- Holds one toe's loop on a crossbar, and comes off for washing.
- Datum: the bar's top front edge.
- Crossbar: 3 thick and 35 high. Hook tape, 1 thick, covers its back from 5 to 30 below the top.
- Front anchor: a 7.1 mm round standoff, 26.5 below the top and 1 proud of the bar. A 12 mm washer is screwed on its end.
- Toe loop: a 12 mm band sewn to the back, somewhere between 10 and 35 below the top.
- Neighbours: the next tabs sit at a pitch of 27.
- Load: a cramp puts about 22 N on each toe. The toe should feel some give.
- Touches skin and sweat, indoors.
- 120 a year.

A strip folded over the bar needs only one screw, because the hook tape holds its back. I use 1 mm elastic with a looped face, which lies toward the bar, because the hooks do not hold on plain elastic. It gives with the toe, and the laser seals its edges as it cuts. The strip is cut flat and bent over the bar by hand; it is drawn as worn, with an inside width of 4 mm, for bar and tape together.

The strip is 26 mm wide, which leaves 1 mm to the next one. The back runs down 50 mm. That covers the whole height of the tape and leaves room to sew the loop anywhere in its range.

In front a 7.5 mm hole drops over the standoff. The washer clamps on the standoff's end, not on the fabric, so the elastic is held but not crushed. Below the hole the strip runs on to 34 mm, then flares forward by 12° for another 8 mm, so that fingers can get hold of it.

CAD program (CadQuery, mm):

```python
"""Toe tab."""

import math
import cadquery as cq

THICK = 3
ELASTIC = 1
TAPE = 1
STANDOFF_M4 = 7.1
EYE_PLAY = 0.4
RAIL_WIDTH = 35
RAIL_PITCH = 60
GAP_Z = 20
UPPER_Z = GAP_Z + RAIL_PITCH / 2
FRAME_TOP = UPPER_Z + RAIL_WIDTH / 2
TAB_WIDTH = 26
TAB_SCREW_Z = (41, 59, 41, 41)
TAB_FRONT = 34
TAB_CURL = 5
TAB_FLARE = 12
TAB_TAIL = 8
TAB_BACK = 50


def flare(radius, angle, run=0):
    """Point (y, z) on the curl at an angle in degrees, then a straight run along its tangent."""
    a = math.radians(angle)
    return (
        -(TAB_CURL + ELASTIC) + radius * math.cos(a) - run * math.sin(a),
        -TAB_FRONT - radius * math.sin(a) - run * math.cos(a),
    )


screw_z = TAB_SCREW_Z[0]
tail = TAB_TAIL
gap = THICK + TAPE
near = TAB_CURL + ELASTIC
far = TAB_CURL

strip = (
    cq.Workplane("YZ", origin=(-TAB_WIDTH / 2, 0, 0))
    .moveTo(gap, -TAB_BACK)
    .lineTo(gap, 0)
    .threePointArc((gap / 2, gap / 2), (0, 0))
    .lineTo(0, -TAB_FRONT)
    .threePointArc(flare(near, TAB_FLARE / 2), flare(near, TAB_FLARE))
    .lineTo(*flare(near, TAB_FLARE, tail))
    .lineTo(*flare(far, TAB_FLARE, tail))
    .lineTo(*flare(far, TAB_FLARE))
    .threePointArc(flare(far, TAB_FLARE / 2), (-ELASTIC, -TAB_FRONT))
    .lineTo(-ELASTIC, 0)
    .threePointArc((gap / 2, gap / 2 + ELASTIC), (gap + ELASTIC, 0))
    .lineTo(gap + ELASTIC, -TAB_BACK)
    .close()
    .extrude(TAB_WIDTH)
)

eye = (
    cq.Workplane("XZ")
    .center(0, screw_z - FRAME_TOP)
    .circle((STANDOFF_M4 + EYE_PLAY) / 2)
    .extrude(ELASTIC)
)

result = strip.cut(eye)
```
